- Closes the fixed centre section of a drone's wing, where the outer wing plugs on.
- Datum: a point on the chord line, x forward, z up.
- Wing section: chord 475, leading edge at x = 190, 14% thick with 3% camber. The skins are 1.2 thick.
- Main tube: 48.3 across, at x = 50, z = 12.3. Rear tube: 20 across, at x = -150, z = 7.
- Electrical socket: flange 86 x 26, centred at x = -72, z = 10. It is screwed to a plate behind this rib, and must come out from the outer side.
- Outer face: the outer wing's rib is drawn flat against it by two latches, at x = 94 and -155.
- The tubes and the plate behind carry the wing's bending and twist.
- Rigged outdoors, often in rain.
- 80 a year.

This rib is a contact face that is pressed shut at every rigging, so wood would bruise. I choose 4 mm sheet of 6061-T6, cut by laser, which stays flat and needs no bending.

The outline lies 1.35 mm inside the wing's surface: 1.2 of skin and 0.15 of glue. It stops at 92% of the chord, where it is still 13 mm high: over the last 38 mm the skins hold each other at their glued trailing edge.

The tubes' holes are 0.2 larger than the tubes, for a glue line. Round the main one about 9 mm of metal remains above and 7 below. The socket's window is 86.6 x 26.6, so its whole flange passes through and the socket can be changed without opening the wing. Two more windows, ahead of the main tube and behind the rear one, take out metal that carries little.

CAD program (build123d, mm):

```python
"""Centre end rib, drawn flat: from the brief's datum x is forward and y is the brief's z, up; z = 0 is the middle of the thickness."""

import math
from collections import namedtuple
from build123d import *

BOND = 0.15  # glue line under a skin
FIT = 0.1  # glue line in a slot or round a tube
SEAM = 0.6  # between two modules
Foil = namedtuple("Foil", "thick camber arch blunt", defaults=(0, 0))  # arch lifts the rear part and leaves the trailing edge low
ROOT_CHORD, TIP_CHORD, SPAR_SHARE = 505, 298, 0.4
WING_FOIL = Foil(0.14, 0.03)  # NACA 3414
EDGE_R = 2.2
WING_WALL = 1.2
ROOT_JOINT, TIP_JOINT = 480, 3298
FILLET_ROWS = [(50, 86, 32), (140, 58, 22), (200, 32, 12), (260, 10, 4), (330, 0, 0), (ROOT_JOINT, 0, 0)]  # y, chord added ahead and behind
JOINERS = {"main": (50, 12.3, 48.3, 8, 955), "rear": (-150, 7, 20, 2, 640)}  # x, z, diameter, wall, reach
RIB_T = 4
PLUG_X = -72
PLUG_Z = 10
PLUG_FLANGE = (86, 26, 3.9)


def steps(start, end, count):
    return [start + (end - start) * k / count for k in range(count + 1)]


def faired(rows, x):
    """The row at x, on curves through the rows that never overshoot them."""
    k = max(0, min(sum(r[0] <= x for r in rows) - 1, len(rows) - 2))
    h = rows[k + 1][0] - rows[k][0]
    t = (x - rows[k][0]) / h

    def slope(j, i):
        p, q = ((rows[m + 1][i] - rows[m][i]) / (rows[m + 1][0] - rows[m][0]) for m in (max(j - 1, 0), min(j, len(rows) - 2)))
        return 2 * p * q / (p + q) if p * q > 0 else 0

    return [(1 + 2 * t) * (1 - t) ** 2 * rows[k][i] + t * (1 - t) ** 2 * h * slope(k, i) + t * t * (3 - 2 * t) * rows[k + 1][i] + t * t * (t - 1) * h * slope(k + 1, i)
            for i in range(1, len(rows[0]))]


def outline(plane, *runs, pace=1.0):
    """A closed wire on a plane. A run of two points is a line, of three an arc, of more a spline; lines close the gaps between runs."""
    runs = [[plane.from_local_coords(Vector(p)) for p in run] for run in runs]
    edges = []
    for run, following in zip(runs, runs[1:] + runs[:1]):
        if len(run) > 3:
            edges.append(Edge.make_spline(run, parameters=[pace * k for k in range(len(run))]))
        elif len(run) > 1:
            edges.append(Edge.make_line(*run) if len(run) == 2 else Edge.make_three_point_arc(*run))
        if (run[-1] - following[0]).length > 1e-6:
            edges.append(Edge.make_line(run[-1], following[0]))
    return Wire(edges)


def rod(d, at, way, length):
    return Solid.make_cylinder(d / 2, length, Plane(at, z_dir=way))


def rounded(points, radius):
    """A flat polygon with round corners."""
    face = Face(Wire.make_polygon(points))
    return face.fillet_2d(radius, face.vertices())


def drill(holes):
    add([rod(h.d, h.at, h.way, h.depth) for h in holes], mode=Mode.SUBTRACT)


def foil_point(chord, foil, side, share):
    """(x behind the leading edge, negative; z) on the upper (1) or lower (-1) face of a NACA four-digit section with a blunt edge."""
    thick, camber, arch, blunt = foil
    half = 5 * thick * (0.2969 * math.sqrt(share) - 0.126 * share - 0.3516 * share ** 2 + 0.2843 * share ** 3 - 0.1036 * share ** 4)
    mean = camber * (1 - ((share - 0.4) / (0.4 if share < 0.4 else 0.6)) ** 2)
    return Vector(-share * (chord - EDGE_R), chord * (mean + side * half) + arch * 12 * share ** 4 * (1 - share) + side * (EDGE_R * share + blunt * share ** 8))


def foil_face(lead, chord, foil, side, inset=0.0, last=1.0, count=16):
    """Points of one face from the leading edge back to a share of the chord, inset square to it."""
    points = [Vector(lead - inset, 0)]
    for u in steps(0, 1, count)[1:]:
        share = last * u * u * (1.5 - 0.5 * u)
        way = (foil_point(chord, foil, side, share + 1e-5) - foil_point(chord, foil, side, share - 1e-5)).normalized()
        points.append(Vector(lead, 0) + foil_point(chord, foil, side, share) + Vector(-way.Y, way.X) * side * inset)
    return points


def foil_z(lead, chord, foil, side, x, inset=0.0):
    """Height of a face at x, or of what lies inset under it."""
    share = min(max((lead - x) / (chord - EDGE_R), 1e-4), 1)
    a, b = foil_point(chord, foil, side, share - 5e-5), foil_point(chord, foil, side, share + 5e-5)
    return (a.Y + b.Y) / 2 - side * inset * (b - a).length / abs(b.X - a.X)


def wing_plan(y):
    """Leading edge, chord and section of the wing at y, with the root fillet."""
    chord = ROOT_CHORD + (TIP_CHORD - ROOT_CHORD) * y / TIP_JOINT
    ahead, behind = faired(FILLET_ROWS, y) if y < ROOT_JOINT else (0, 0)
    return SPAR_SHARE * chord + ahead, chord + ahead + behind, WING_FOIL


def rib_face(plan, inset, rear, nose=4):
    """What lies inset under both skins, from the nose back to x = rear."""
    lead, chord, foil = plan
    upper, lower = (foil_face(lead, chord, foil, side, inset) for side in (1, -1))
    return Face(outline(Plane.XY, upper[::-1], lower)) & Face(Wire.make_polygon([(rear, -90), (lead - nose, -90), (lead - nose, 90), (rear, 90)]))


def rib_window(plan, front, rear, margin, radius=5):
    return rounded([(x, foil_z(*plan, side, x, margin)) for x, side in ((front, 1), (rear, 1), (rear, -1), (front, -1))], radius)


def plate(face, thickness, holes=()):
    """A flat piece about its middle plane, with the holes that are drilled after cutting."""
    with BuildPart() as piece:
        extrude(face, thickness / 2, both=True)
        if holes:
            drill(holes)
    return piece.part


ROOT_FACE = ROOT_JOINT + SEAM / 2
END_RIB_Y = ROOT_FACE - RIB_T / 2
UNDER_WING_SKIN = WING_WALL + BOND


def joint_rib(y, bores, *slots):
    """An aluminium rib at the wing joint, with a window for the flange of its connector, which comes out from outside."""
    plan = wing_plan(y)
    with BuildSketch() as face:
        add(rib_face(plan, UNDER_WING_SKIN, plan[0] - 0.92 * plan[1]))
        for name, d in bores.items():
            with Locations(JOINERS[name][:2]):
                Circle(d / 2 + FIT, mode=Mode.SUBTRACT)
        with Locations((PLUG_X, PLUG_Z)):
            RectangleRounded(PLUG_FLANGE[0] + 0.6, PLUG_FLANGE[1] + 0.6, 4, mode=Mode.SUBTRACT)
        add([rib_window(plan, plan[0] - 26, 92, 9), rib_window(plan, -172, -215, 7, 3), *slots], mode=Mode.SUBTRACT)
    return plate(face.sketch, RIB_T)


result = joint_rib(END_RIB_Y, {name: size[2] for name, size in JOINERS.items()})
```
